- Fills the gap between a rail's round top and the flat foot of a post standing on it, on an outdoor robot's body.
- Datum: the centre line of the rail's 30 mm top radius, at the post's inner face; x back along the rail, y outwards, z up.
- Below: the rail's quarter-round top, radius 30, from y 0 to 30.
- Above: the post's sawn end at z 35. It is a quarter-round of radius 30 with its inner corner at x 0, y 0. Slots 8.2 mm wide open in its two flat faces, centred 15 mm from that corner.
- An M8 screw runs up through rail and post at x 15, y 15, and clamps with about 3.8 kN.
- The post must not turn.
- Visible, in sun and rain. 10 a year.

A flat foot on a round rail would touch along one line. This piece has the post's outline above and the rail's 30 mm radius hollowed out below. Only 5 mm thick over the rail's crown, it reaches down to z 10 on the outside.

Ten a year in such a shape suit nylon powder printing: no tool, no supports, and black PA12 looks finished as it comes. The post's slots and hollows leave about 295 mm² of its end to bear on the saddle, so the screw's 3.8 kN presses with 13 MPa. That is under a third of PA12's yield of about 45 MPa, and the nylon carries it.

Where the two round surfaces run together, the lower edge would thin out to nothing and chip. I cut it along a slope, from z 10 at x 6 up to z 31 at x 30, which leaves at least 1 mm everywhere. Two chamfered lugs, 7.9 mm wide and 2.5 mm high, enter the post's slots and keep it from turning about its single screw. The screw hole is 9 mm.

The part in CadQuery (millimetres):

```python
"""Near post saddle. The origin is the brief's, but x and y run the opposite way, so the part lies at negative x and y."""

import cadquery as cq

PROFILE = 30  # 30-series slotted profile, slot 8, with a 6.8 core for M8
HALF = PROFILE / 2
CORE_THREAD = 8
SADDLE_RISE, SADDLE_FOOT = 5, 10
SADDLE_LAND = [(-6, SADDLE_FOOT), (-PROFILE, PROFILE + 1)]  # blunts the saddle's feather edge to 1 mm or more
LUG_W, LUG_L, LUG_H, LUG_AT = 7.9, 5, 2.5, 3  # lugs that enter the slots at a profile's end and clock it
CLEAR = {2.2: 2.5, 3: 3.4, 4: 4.5, 5: 5.5, 6: 6.6, 8: 9, 10: 10.2}


def lugs(plane):
    """Two chamfered lugs on a face whose inner corner is the plane's origin."""
    return (
        cq.Workplane(plane)
        .moveTo(LUG_AT, HALF)
        .rect(LUG_L, LUG_W)
        .moveTo(HALF, LUG_AT)
        .rect(LUG_W, LUG_L)
        .extrude(LUG_H)
        .faces(">Z")
        .edges()
        .chamfer(0.6)
    )


def make_far_post_saddle():
    """Fills the gap between the deck rail's round top and the tower post's foot."""
    body = (
        cq.Workplane("XY", origin=(0, 0, SADDLE_FOOT))
        .lineTo(-PROFILE, 0)
        .radiusArc((0, PROFILE), PROFILE)
        .close()
        .moveTo(-HALF, HALF)
        .circle(CLEAR[CORE_THREAD] / 2)
        .extrude(PROFILE + SADDLE_RISE - SADDLE_FOOT)
    )
    top = cq.Plane(origin=(0, 0, PROFILE + SADDLE_RISE), xDir=(0, 1, 0), normal=(0, 0, 1))
    rail = cq.Workplane("YZ").circle(PROFILE).extrude(-PROFILE)
    land = (
        cq.Workplane("XZ")
        .polyline([*SADDLE_LAND, (-PROFILE, SADDLE_FOOT)])
        .close()
        .extrude(PROFILE, both=True)
    )
    return body.union(lugs(top)).cut(rail).cut(land)


result = make_far_post_saddle().mirror("XZ")
```
